- Job: fills the upper window of a 444 mm zinc bezel frame with air openings and carries a 3 mm steel rail along the top.
- Datum: frame's left end, bottom edge, server's face (x, y, z in mm).
- Window: lower edge at y = 19.5 from x = 66 to 378, rising to y = 33.5 at x = 27.5 and 416.5; open at the top.
- Frame's face: falls from y = 17.5, z = 33.5 to y = 41, z = 19.5.
- Frame's bosses, cored 2.6 for ST2.9 screws from behind: x = 84, 170, 274, 360 at y = 7.5 and 15.5, z = 25; x = 24 and 420 at y = 34, z = 14.3.
- Locating pin: 3 mm, at x = 222, y = 14.5.
- Rail: axis at y = 38, z = 17; it takes a 100 N hand anywhere.
- No gap over 20 mm high. -20 to 60 °C; UL 94 V-0.
- 100,000 a year.

A light lattice with a fire rating and hidden fixings suits injection moulding in V-0 PC-ABS.

- **Struts:** four, about 13 mm wide, stand at the bosses and leave five openings, about 13.6 mm high, the outer two tapering toward the ends. Each strut is 2.7 mm thick with an arched 1.7 mm web behind, which bears a hand on the rail.
- **Lugs:** each strut runs on behind the frame as a hollow lug with a 3 mm floor and two screws. Each end has one more.
- **Growth:** 194 mm × 43 × 10⁻⁶/K × 40 K = 0.33 mm at each end. An eye on the pin fixes the middle, the screw holes are 4.6 × 3.4 mm slots, and each end has 0.8 mm of room.
- **Rail seat:** the 2.96 mm bore grips the rail lightly. Struts are open behind it, and the cradles beside them open in front, so core and cavity form the bore without a slide. The cradles reach 2.5 mm past each strut and back the rail against a push.

CAD program (CadQuery, mm):

```python
"""Grille."""

import cadquery as cq
from math import atan2, pi, radians, tan

LENGTH = 444
HEIGHT = 41
REAR = 3
CROWN = 33.5
KNEE_X = 66
CREASE_Y, BROW_Z = 17.5, 19.5  # the bevel runs from the crease down to the top edge
DRAFT = 0.75
CORE_DRAFT = 1.5
SEAM_X, SEAM_Y, ELBOW_Y, ELBOW_R, BEND_R = 27.5, 19.5, 33.5, 5, 25  # window for the grille
SEAM_GAP, END_GAP, BORDER, BORDER_END, BORDER_R, OPENING_DRAFT = 0.3, 0.8, 3.5, 6, 1.2, 3
BEAD_H, HEM_W = 0.5, 0.8  # border and struts stand proud of a narrow hem along the seam
STRUT_X, STRUT_W, STRUT_T, ROOT_R, TIP_R = (84, 170), 13, 2.3, 2, 2.5
RAIL_Y = 38
RAIL_Z = 17
RAIL_GRIP = 2.8
RAIL_BORE = 2.96  # a light push fit: the rail can't buzz, but slips when the plastic grows with heat
CRADLE_L, CRADLE_H, CRADLE_END = 2.5, 3.6, 2.1
GUSSET_T, GUSSET_Z, GUSSET_R = 1.7, 19.2, 10  # an arched web behind each strut bears a hand on the rail; its edge can be seen from aside
LUG_W, LUG_Y, LUG_Z, LUG_T, LUG_WALL = 14.5, 3.6, 25, 3, 2.5  # each strut runs on behind the frame as a lug
LUG_SCREW_Y, SCREW_HOLE, SCREW_SLOT = (7.5, 15.5), 3.4, 4.6
END_SCREW, END_LUG_X, END_LUG_Y = (24, 34, 14.3), (19.7, 32), (29.5, 38.4)  # and so does each tip
DATUM_Y, DATUM_D, DATUM_W = 14.5, 3, 7  # a pin at mid-length centres the grille
PLAY = 0.2
TIP_X = SEAM_X + END_GAP
SLOPE = atan2(ELBOW_Y - SEAM_Y, KNEE_X - SEAM_X)  # of the seam between elbow and knee


def lean(height, angle):
    return height * tan(radians(angle))


def both_ends(points):
    """The points of the left half, then their mirror images."""
    return [*points, *((LENGTH - x, *rest) for x, *rest in reversed(points))]


def plan(z):
    return cq.Workplane("XY", origin=(0, 0, z))


def polygon(points):
    return cq.Sketch().face(cq.Wire.makePolygon([cq.Vector(*point) for point in points], close=True))


def with_mirror(shape):
    """A shape at the left end, and its mirror image."""
    return shape.union(shape.mirror("YZ", (LENGTH / 2, 0, 0)))


STRUTS = [x for x, in both_ends([(x,) for x in STRUT_X])]
LUG_SCREWS = [(x, y, LUG_Z) for x in STRUTS for y in LUG_SCREW_Y]
GRILLE_SCREWS = LUG_SCREWS + both_ends([END_SCREW])


def bar(inset=0):
    """The bar with its top wall, bevel, crown and bottom wall."""
    section = cq.Workplane("YZ").polyline([
        (-lean(2 * REAR, DRAFT), -REAR), (HEIGHT + lean(2 * REAR, DRAFT), -REAR),
        (HEIGHT - lean(BROW_Z - REAR, DRAFT), BROW_Z), (CREASE_Y, CROWN), (lean(CROWN - REAR, DRAFT), CROWN),
    ]).close()
    if inset:
        section = section.offset2D(-inset, "intersection")
    return section.extrude(LENGTH)


def seam(inset, short):
    """The outline between frame and grille, open toward the top, and so much shorter at each end."""
    end = SEAM_X + short + inset
    elbow = ELBOW_Y + inset * tan(pi / 4 - SLOPE / 2)
    knee = KNEE_X + short + inset * tan(SLOPE / 2)
    return (
        polygon(both_ends([(end, HEIGHT + 10), (end, elbow), (knee, SEAM_Y + inset)]))
        .vertices(">>Y[-2]").fillet(ELBOW_R - inset)
        .reset().vertices("<Y").fillet(BEND_R - inset)
    )


def openings():
    """The five air openings between border and struts."""
    inset, side = BORDER + PLAY, STRUT_W / 2 + PLAY
    z, floor, top = END_SCREW[2] - LUG_T, SEAM_Y + inset, HEIGHT + 10
    end, knee = SEAM_X + BORDER_END + PLAY, KNEE_X + inset * tan(SLOPE / 2)
    outer = (
        polygon([(end, top), (end, floor + (knee - end) * tan(SLOPE)), (knee, floor),
                 (STRUTS[0] - side, floor), (STRUTS[0] - side, top)])
        .vertices(cq.selectors.NearestToPointSelector((knee, floor, 0))).fillet(BEND_R - inset)
        .reset().vertices("<X or >X").fillet(ROOT_R)
    )
    air = with_mirror(plan(z).placeSketch(outer).extrude(CROWN, taper=-OPENING_DRAFT))
    for left, right in zip(STRUTS, STRUTS[1:]):
        inner = cq.Sketch().rect(right - left - 2 * side, top - floor).vertices().fillet(ROOT_R)
        air = air.union(
            cq.Workplane("XY", origin=((left + right) / 2, (floor + top) / 2, z))
            .placeSketch(inner).extrude(CROWN, taper=-OPENING_DRAFT)
        )
    return air


def strut_pads(width, low, high, radius):
    """A rounded rectangle between two y at each strut."""
    pad = cq.Sketch().rect(width, high - low).vertices().fillet(radius)
    return plan(RAIL_Z).pushPoints([(x, (low + high) / 2) for x in STRUTS]).placeSketch(pad)


def grille_room():
    """The hollows beside each strut's gusset and in its lug"""
    low, high, slant = SEAM_Y + BORDER + PLAY, RAIL_Y - RAIL_GRIP, lean(CROWN - RAIL_Z, CORE_DRAFT)
    centres = [(x, HEIGHT / 2) for x in STRUTS]
    arch = (
        cq.Workplane("YZ", origin=(0, (low + high) / 2, GUSSET_Z - GUSSET_R))
        .circle(GUSSET_R).extrude(LENGTH)
    )
    gussets = (
        plan(RAIL_Z).pushPoints(centres).rect(GUSSET_T, HEIGHT)
        .extrude(CROWN - RAIL_Z, taper=-DRAFT)
        .cut(arch)
    )
    room = (
        cq.Workplane("YZ")
        .polyline([(low, RAIL_Z), (high, RAIL_Z), (high - slant, CROWN), (low + slant, CROWN)]).close()
        .extrude(LENGTH)
        .intersect(bar(STRUT_T))
        .intersect(plan(0).pushPoints(centres).rect(STRUT_W + 4 * ROOT_R, 2 * HEIGHT).extrude(CROWN))
        .cut(gussets)
        .union(strut_pads(LUG_W - 2 * LUG_WALL, LUG_Y - 1, SEAM_Y + SEAM_GAP, 0.8)
               .extrude(LUG_Z - LUG_T - RAIL_Z, taper=3))
    )
    for place in GRILLE_SCREWS:  # slots take up the scatter of the moulding's length
        room = room.union(
            cq.Workplane("XY", origin=place).slot2D(SCREW_SLOT, SCREW_HOLE).extrude(-LUG_T, taper=-DRAFT)
        )
    return room


def rail_bore():
    return cq.Workplane("YZ", origin=(0, RAIL_Y, RAIL_Z)).circle(RAIL_BORE / 2).extrude(LENGTH)


def rail_grooves(air):
    """Struts and tips are open behind the rail, and the cradles beside them are open in front of it"""
    r, depth = RAIL_BORE / 2, RAIL_Z - END_SCREW[2] + LUG_T
    foot = r + lean(depth, DRAFT)
    between_tips = (
        cq.Workplane("XZ")
        .polyline(both_ends([(TIP_X, RAIL_Z + r), (TIP_X - lean(depth + r, 3), RAIL_Z - depth)])).close()
        .extrude(-HEIGHT)
    )
    return (
        cq.Workplane("YZ", origin=(0, RAIL_Y, RAIL_Z))
        .moveTo(r, 0).threePointArc((0, r), (-r, 0))
        .lineTo(-foot, -depth).lineTo(foot, -depth).close()
        .extrude(LENGTH)
        .intersect(between_tips)
        .cut(air)
    )


def cradles():
    """They reach out behind the rail from each strut and tip, and bear a hand that pushes on it."""
    half = [(STRUT_W / 2, -RAIL_GRIP), (STRUT_W / 2 + CRADLE_L, -CRADLE_END), (STRUT_W / 2 + CRADLE_L, CRADLE_END), (STRUT_W / 2, RAIL_GRIP)]
    places = both_ends([(x, RAIL_Y) for x in (SEAM_X + BORDER_END - STRUT_W / 2, *STRUT_X)])
    outline = polygon([*half, *((-x, -y) for x, y in half)])
    return (
        cq.Workplane("XY", origin=(TIP_X, RAIL_Y, RAIL_Z - CRADLE_H))
        .box(LENGTH - 2 * TIP_X, 2 * RAIL_GRIP, CRADLE_H, centered=(False, True, False))
        .edges("|X and <Z").fillet(TIP_R - 0.5)
        .intersect(plan(0).pushPoints(places).placeSketch(outline).extrude(CROWN))
    )


def end_block(xs, ys, z, taper=0):
    """A block between two x and two y, as thick as a lug, below z."""
    return (
        cq.Workplane("XY", origin=(xs[0], ys[0], z))
        .rect(xs[1] - xs[0], ys[1] - ys[0], centered=False)
        .extrude(-LUG_T, taper=taper)
    )


# cut from the border, it leaves the hem flush with the frame
hem = (
    plan(BROW_Z).box(LENGTH, HEIGHT + 1, CROWN + 1 - BROW_Z, centered=False)
    .cut(bar())
    .cut(plan(RAIL_Z).placeSketch(seam(SEAM_GAP + HEM_W, END_GAP - SEAM_GAP)).extrude(CROWN, taper=DRAFT))
)

air = openings()
bead = (
    bar()
    .edges(cq.selectors.NearestToPointSelector((LENGTH / 2, HEIGHT, BROW_Z))).fillet(TIP_R)
    .translate((0, 0, BEAD_H))
)
grille = (
    plan(RAIL_Z).placeSketch(seam(SEAM_GAP, END_GAP - SEAM_GAP))
    .extrude(CROWN - RAIL_Z, taper=DRAFT)
    .intersect(bead)
    .cut(air)
)


def at_opening(edge):
    middle = cq.Vertex.makeVertex(*edge.positionAt(0.5).toTuple())
    return air.val().distance(middle) < 0.01


# round the bevel's edges along the openings
grille = grille.faces(">Z").edges().filter(at_opening).fillet(BORDER_R).cut(hem)

# each tip steps back to its lug, which also backs the cradle
step = TIP_X, SEAM_X + BORDER_END + CRADLE_L
tip = (
    end_block(step, (END_LUG_Y[0], RAIL_Y), RAIL_Z)
    .union(end_block(END_LUG_X, END_LUG_Y, END_SCREW[2], DRAFT))
    .union(end_block(step, (END_SCREW[1], END_LUG_Y[1]), END_SCREW[2], DRAFT))
)
grille = grille.union(with_mirror(tip)).union(cradles())

# screw lugs
grille = grille.union(
    strut_pads(LUG_W, LUG_Y, SEAM_Y + BORDER / 2, 0.4).extrude(LUG_Z - RAIL_Z, taper=DRAFT)
)

# eye for the frame's pin
datum = (LENGTH / 2, DATUM_Y, RAIL_Z)
eye = (
    cq.Workplane("XY", origin=datum)
    .moveTo(-DATUM_W / 2, 0).threePointArc((0, -DATUM_W / 2), (DATUM_W / 2, 0))
    .lineTo(DATUM_W / 2, SEAM_Y + BORDER / 2 - DATUM_Y)
    .lineTo(-DATUM_W / 2, SEAM_Y + BORDER / 2 - DATUM_Y).close()
    .extrude(LUG_WALL, taper=DRAFT)
    .cut(cq.Workplane("XY", origin=datum).circle(DATUM_D / 2 + PLAY).extrude(LUG_WALL, taper=-DRAFT))
)
grille = grille.union(eye)

grille = grille.cut(grille_room()).cut(rail_grooves(air)).cut(rail_bore())

result = grille
```
